A loose flange bolts a valve's pipe end to a DN25 vacuum line, and must turn to meet the line's holes. Distances run back from the pipe end's sealing face.

- Line flange: 70 mm outside, four M6 bolts on a 55 mm circle.
- Pipe end: a 43.9 mm collar, over which the flange is slid from the front.
- A 2 mm wire ring, centred on a 44 mm circle 3 mm back, stands half out of the collar. The flange pulls on it and must keep it from springing out.
- Only the collar may touch the line's face.
- Nuts and bolt ends need the space beyond 11 mm.
- Each bolt pulls 2.5 kN.
- Room air, bake-out to 100 °C, no coating.
- Yearly need: 6,000.

It is a plain ring outside the gas path, so 304 turned from hollow bar and drilled is enough.

A 44 mm bore runs on the collar with 0.05 mm play a side, so the flange turns freely. In front, a recess of 46.2 mm surrounds the wire ring and keeps it in its groove. The recess is 3 mm deep with a 1 mm corner radius that matches the wire. Pulled up, the flange's face then lies 1 mm behind the collar's, and the bolt force goes to the seal.

The thickness is 8 mm. The bolts pull about 5 mm outside the wire: 10 kN × 5 mm / 2π = 8 N·m. At a bolt hole, where about 5.3 × 8 mm is left, that gives 140 MPa. The extra bending between four bolts is to be tested. The back ends 9 mm behind the sealing face, clear of the nuts.

The holes are 6.6 mm for M6, and the outer edges and the bore's back edge are chamfered.

The model, in CadQuery:

```python
"""Flange. Z runs forward from its back, which lies 9 mm behind the pipe end's sealing face when pulled up."""

import cadquery as cq

FLANGE_D, FLANGE_T, FLANGE_PCD, FLANGE_HOLE = 70, 8, 55, 6.6
FLANGE_BORE, RECESS_D = 44, 46.2
RECESS_DEPTH = 3
WIRE = 2
EDGE = 0.5


def circles(part, diameter):
    return part.edges("%CIRCLE").filter(lambda e: abs(2 * e.radius() - diameter) < 0.01)


flange = (
    cq.Workplane("XY")
    .circle(FLANGE_D / 2)
    .extrude(FLANGE_T)
    .edges("%CIRCLE")
    .chamfer(EDGE)
    .faces(">Z")
    .workplane()
    .cboreHole(FLANGE_BORE, RECESS_D, RECESS_DEPTH)
)
flange = circles(flange, RECESS_D).edges("<Z").fillet(WIRE / 2)
flange = circles(flange, FLANGE_BORE).edges("<Z").chamfer(EDGE)
flange = (
    flange.faces(">Z")
    .workplane()
    .polarArray(FLANGE_PCD / 2, 0, 360, 4)
    .hole(FLANGE_HOLE)
)

result = flange
```
